Driven by the motor, this is the fastest wheel in a servo's gear train, turning at 5,328 rpm and passing 0.11 N m to the pinion that carries it. That pinion has 12 teeth of module 0.3 (20°, shift +0.75), ground down to 4.0 mm over its lowest 1 mm, with a shoulder above. Counting heights from the pinion's lower end, the fixed floor lies at −0.2 mm and another wheel passes at 1.2 mm; the recess around is 15.8 mm across. The motor's pinion, 8 teeth of module 0.3 (20°, shift +0.55, tip 3.2 mm), stands 8.7 mm away, spans −0.4 to 1.1 mm and must turn 6.25 times faster. Yearly need: 5,000, greased for life.

Eight teeth times 6.25 gives 50. A shift of −0.55 balances the motor pinion's, and the tip circle of 15.25 mm keeps 0.27 mm from the recess.

The tooth force is only 0.11 / 0.0075 = 15 N, so the wheel can be 1 mm thick. That fills the ground-down length of the pinion and leaves 0.2 mm to the floor and to the wheel above.

It is turned from stainless steel 420, broached, hobbed, hardened and ground flat. The broached hole copies the pinion's own teeth. They act as keys, so the torque does not hang on friction in such a thin disc. The tooth tips grip by 0.016 mm and centre the wheel; the flanks have slight play, filled with retaining compound.

A countersink on the shoulder side leads the hole on to the teeth. It takes 0.35 mm of the thickness, which this light load allows.

CAD program (CadQuery, mm):

```python
"""First wheel."""

from math import acos, cos, pi, radians, sin, tan
import cadquery as cq

FAST_BACKLASH = 0.02
WHEEL_1 = dict(module=0.3, teeth=50, shift=-0.55, tip_d=15.25, pressure_angle=20, backlash=FAST_BACKLASH)
PINION_1 = dict(module=0.3, teeth=12, shift=0.75, tip_d=4.55, pressure_angle=20, backlash=FAST_BACKLASH)
WHEEL_1_W = 1
STUB_1 = dict(d=4, pilot_d=3.4, grip=0.016)
SOCKET_PLAY = 0.03
SOCKET_LEAD_IN = 0.05


def polar(radius, angle):
    return radius * cos(angle), radius * sin(angle)


def gear_outline(module, teeth, shift, tip_d, pressure_angle, backlash):
    """Involute teeth, one of them on +x."""
    pressure = radians(pressure_angle)
    pitch_r, tip_r = module * teeth / 2, tip_d / 2
    base_r, root_r = pitch_r * cos(pressure), pitch_r - module * (1.25 - shift)
    thickness = module * (pi / 2 + 2 * shift * tan(pressure)) - backlash

    def half_tooth(radius):
        roll = acos(min(base_r / radius, 1))
        return thickness / (2 * pitch_r) + tan(pressure) - pressure - tan(roll) + roll

    radii = [root_r + (tip_r - root_r) * k / 5 for k in range(6)]
    step = 2 * pi / teeth
    outline = cq.Workplane("XY").moveTo(*polar(root_r, -half_tooth(root_r)))
    for middle in (k * step for k in range(teeth)):
        rising = [polar(r, middle - half_tooth(r)) for r in radii]
        falling = [polar(r, middle + half_tooth(r)) for r in reversed(radii)]
        outline = (
            outline.spline(rising[1:], includeCurrent=True)
            .threePointArc(polar(tip_r, middle), falling[0])
            .spline(falling[1:], includeCurrent=True)
            .threePointArc(polar(root_r, middle + step / 2), polar(root_r, middle + step - half_tooth(root_r)))
        )
    return outline.close()


def socket(pinion, stub, depth):
    """A wheel's broached hole, which grips the tips of its pinion's stub and drives by their flanks."""
    broach = {**pinion, "tip_d": stub["d"] - stub["grip"], "backlash": pinion["backlash"] - SOCKET_PLAY}
    return gear_outline(**broach).extrude(depth)


wheel = (
    gear_outline(**WHEEL_1)
    .extrude(WHEEL_1_W)
    .cut(socket(PINION_1, STUB_1, WHEEL_1_W))
    .faces(">Z")
    .workplane(origin=(0, 0, WHEEL_1_W))
    .cskHole(STUB_1["pilot_d"], STUB_1["d"] + 2 * SOCKET_LEAD_IN, 90)
)

result = wheel
```
